An air clamp presses sheet metal down on a welding fixture. Its lever hangs on a 12 mm pin, the origin here, which is fixed in two swinging links that stand 11 mm apart. A cylinder's fork with a 12.2 mm gap pushes up with 628 N on a second 12 mm pin, 57 mm outward at the same height; this pin must stay fast in the lever.

On the inward side the lever carries a flat press bar, welded on, whose top lies 38 mm below the origin and reaches from 110 to 270 mm inward. The work pushes back between 127 and 157 mm. With no work in place, a rest 18 mm below the origin, from 40 to 65 mm inward, has to stop the lever after 1 mm. Spatter falls on it all day. 120 a year.

All forces lie in one plane, so a flat plate is enough: S235, laser cut, 10 mm thick. That runs freely between the links, with 0.5 mm to each side, and in the fork.

The greatest bending is at the link pin: 628 N x 57 mm = 36 N m. The arm is 34 mm high there, less a 12 mm hole, which gives 19 MPa. The height is really set by the rest: the lower edge runs 17 mm under the pins, 1 mm above it.

Inward of the rest the plate drops to the press bar and stands on it for 68 mm, from 125 to 193 mm. The work's push falls under this weld, so the bar is hardly bent.

The link pin's hole is 12.03 mm, so the lever turns on it. The fork pin's is 11.98 mm, so that pin is pressed fast. Outer corners are rounded by 16 mm. Paint follows welding. A laser is off by 0.1 mm or more in plate this thick, too much for either fit, so it cuts both holes at 11 mm; they are drilled and reamed to size after painting, which also leaves them free of paint.

The model, in CadQuery:

```python
"""Clamp lever, drawn flat: x points outward, y up, and the plate lies from z = 0 to 10. The link pin, the brief's origin, is at x = 315, y = 360."""

import cadquery as cq

PIN_PRESS, PIN_SLIP = 0.02, 0.03  # on the diameter
FORK_PIN = 12  # clevis ISO 8140 for an M12 x 1.25 rod
WORK_TOP = 300
LINK_Y, LINK_ROD, LINK_HIGH = 315, 372, 360
LINK_PLATE, LINK_EYE = 10, 17
PIN_YZ = {"lever": (LINK_Y, LINK_HIGH), "rod": (LINK_ROD, LINK_HIGH)}
PRESS_BAR_T, PRESS_BAR_STRIP = 12, 10
PRESS_BAR_TOP = WORK_TOP + PRESS_BAR_STRIP + PRESS_BAR_T

low, high, end = LINK_HIGH - LINK_EYE, LINK_HIGH + LINK_EYE, LINK_ROD + LINK_EYE
lever = (
    cq.Workplane("XY")
    .polyline([(122, PRESS_BAR_TOP), (190, PRESS_BAR_TOP), (205, low), (end, low), (end, high), (122, high)])
    .close()
    .extrude(LINK_PLATE)
    .edges("|Z and >X")
    .fillet(16)
    .edges("|Z and <X and >Y")
    .fillet(4)
)
lever = (
    lever.faces(">Z")
    .workplane(origin=(0, 0, 0))
    .pushPoints([PIN_YZ["lever"]])
    .hole(FORK_PIN + PIN_SLIP)
    .faces(">Z")
    .workplane(origin=(0, 0, 0))
    .pushPoints([PIN_YZ["rod"]])
    .hole(FORK_PIN - PIN_PRESS)
)

result = lever
```
